- Keeps a 2 mm cover plate at its distance from a steel wheel mount while one screw clamps the two together.
- The plate's inner face and the mount's face are parallel, 42 apart.
- The screw is an M6 × 50 button head. It passes through a 6.6 hole in the plate and is tapped into the mount.
- Load: the screw's clamping force, say 3 kN. The plate itself weighs little.
- Spray and mud from a wheel close by.
- 40 a year.

Without something solid between the faces, the screw would pull the thin plate inward. A plain length of tube is enough, sawn to 42 from 6063-T6, which stands the spray without a coat.

The bore of 7 slips over the M6 screw with 1 to spare. The outside is 10, so the end still bears all round the plate's 6.6 hole. Its ring of π/4 × (10² − 7²) = 40 mm² takes 3 kN at 75 MPa, which the alloy bears.

The part in CadQuery (millimetres):

```python
"""Wing spacer."""

import cadquery as cq


def make_ring(inside, outside, start, end):
    return (
        cq.Workplane("XY", origin=(0, 0, start))
        .circle(outside / 2)
        .circle(inside / 2)
        .extrude(end - start)
    )


BASE_HALF = 720
WHEEL_Y = 620
HAT_HALF = 58
WING_SPACER, SPACER_TUBE = BASE_HALF - WHEEL_Y - HAT_HALF, (7, 10)

result = make_ring(*SPACER_TUBE, 0, WING_SPACER)
```
